In a conveyor's drive head, the belt crosses open space between two rollers. This part must support it there under a pallet that puts up to 156 N on the belt.

Take the head's middle and the belt's top face as zero. The belt is 25 mm wide, 2.2 mm thick, teeth down. The rollers are 18 mm in diameter, with axes at ±58.9 mm along the belt, 11.2 mm down.

Two side plates stand 14.2 mm either side of the centre line, with tops 6.2 mm down. Each has a rebate there, 46 mm long, reaching out to 17.8 mm from the centre line, with its floor 8.3 mm down and its outer corners rounded to 3 mm. Guides screwed on top cover the rebates, the high one from 15.6 mm outward, the low one on the other side from 13 mm.

Below, another run of belt can rise to 9.3 mm down. The belt slides at up to 18 m/min, dry. No tools should be needed to fit the part, and 3,000 are used yearly.

The belt rubs here without grease, so the part is HDPE, and at this shape and number it is moulded.

It is a bar 96 mm long and 25.6 mm wide, its top 2.2 mm down, level with the belt's underside. At that length its ends stay about 2.3 mm from the rollers. Its underside is at 8.3 mm, 1 mm above the highest position of the belt below.

Two wings hold it. Together they measure 45.5 × 35.1 mm and lie in the rebates with 0.25 mm of play all round. They are 2 mm thick in a depth of 2.1 mm, so the guides above trap them without clamping. No screw is needed, and the plastic can grow.

Four pockets from below leave a 2.5 mm top and 1.6 mm ribs between them, which avoids sink marks in the sliding face. The top edges are bevelled 0.6 mm, so belt teeth do not catch on them.

CAD program (CadQuery, mm):

```python
"""Slide plate. Carries the belt between the top rollers; its wings lie in the side plates' rebates."""

import cadquery as cq

BELT_W = 25
BELT_T = 2.2
PLATE_TOP = -6.2
REBATE_X, REBATE_Y, REBATE_DEPTH = 23, 17.8, 2.1     # for the slide plate
CHANNEL = BELT_W / 2 + 0.5
MOULD_DRAFT = 1
SLIDE_L, SLIDE_T = 96, 2.5

bottom, half_w = PLATE_TOP - REBATE_DEPTH, CHANNEL - 0.2
base = cq.Workplane("XY", origin=(0, 0, bottom))

plate = cq.Sketch().rect(SLIDE_L, 2 * half_w).vertices().fillet(2)
wings = cq.Sketch().rect(2 * REBATE_X - 0.5, 2 * REBATE_Y - 0.5).vertices().fillet(3)
pockets = (
    cq.Sketch()
    .rarray(23.2, 1, 4, 1)
    .rect(21.6, 2 * (half_w - SLIDE_T))
    .reset()
    .vertices()
    .fillet(1.5)
)

result = (
    base.placeSketch(plate)
    .extrude(-BELT_T - bottom, taper=MOULD_DRAFT)
    .faces(">Z")
    .edges()
    .chamfer(0.6)
    .union(base.placeSketch(wings).extrude(REBATE_DEPTH - 0.1, combine=False, taper=MOULD_DRAFT))
    .cut(base.placeSketch(pockets).extrude(-BELT_T - SLIDE_T - bottom, combine=False, taper=MOULD_DRAFT))
)
```
